Each of the two heated plates in a shaker incubator has a thermistor and a safety cut-out on its back. One block per plate must hold both sensors against the metal, so that they follow the plate's temperature closely.

- Cut-out: 7.5 × 20 × 3.6 mm, insulated case.
- Thermistor: 3 mm diameter, 20 mm long.
- Leads leave both at one end.
- Plate: four M2 screws come through it at (±6.5, ±6.5) from the block's centre and end 5 mm beyond its back.

A film heater surrounds the block. Its opening leaves x −16 to 20 and y −14 to 46. Over one of the plates a rib leaves only 5.5 mm of height.

One plate is shaken at 42 m/s². The plates run at up to 80 °C, and the cut-out opens at 100 °C. The same block serves both plates, so we need 4,000 a year.

Both sensors lie side by side in grooves that open toward the plate. The grooves run the full length, so the block has one section throughout: it is sawn from an aluminium extrusion in 20 mm lengths, tapped and tumbled. Aluminium also brings the plate's heat round the sensors' other sides.

- **Cut-out groove:** 7.8 mm wide and 3.6 mm deep, nominally as deep as the cut-out. It runs down the middle, between the screws, and 1.6 mm of metal remains beside each thread.
- **Thermistor groove:** 3.2 mm wide and 3 mm deep, 11.5 mm off centre, outside the screws.
- **Outside:** 30 × 20 × 5 mm. The height fits under the rib with 0.5 mm to spare, leaves 1.4 mm over the cut-out, and uses all 5 mm of the screws.

The grooves alone don't hold the sensors: if a groove is 0.1 mm deeper than its sensor, the sensor is loose and can slide out at the open ends. Both sensors are therefore bedded in heat-conducting silicone adhesive, and the block is screwed down while this is wet, so that it also fills any gap to the plate.

With 6 g of block and 3 g of sensors, shaking pulls 0.009 × 42 = 0.4 N, which is little for four M2 screws.

CAD program (CadQuery, mm):

```python
"""Sensor clamp."""

import cadquery as cq

CLAMP, CUTOUT, THERMISTOR_D, THERMISTOR_X = (30, 20, 5), (7.5, 20, 3.6), 3, 11.5
CLAMP_SCREWS = [(x, y) for x in (-6.5, 6.5) for y in (-6.5, 6.5)]
UP = (True, True, False)

result = (
    cq.Workplane("XY")
    .box(*CLAMP, centered=UP)
    .cut(cq.Workplane("XY").box(CUTOUT[0] + 0.3, CLAMP[1], CUTOUT[2], centered=UP))
    .cut(
        cq.Workplane("XY", origin=(THERMISTOR_X, 0, 0))
        .box(THERMISTOR_D + 0.2, CLAMP[1], THERMISTOR_D, centered=UP)
    )
    .cut(cq.Workplane("XY").pushPoints(CLAMP_SCREWS).circle(1).extrude(CLAMP[2]))
)
```
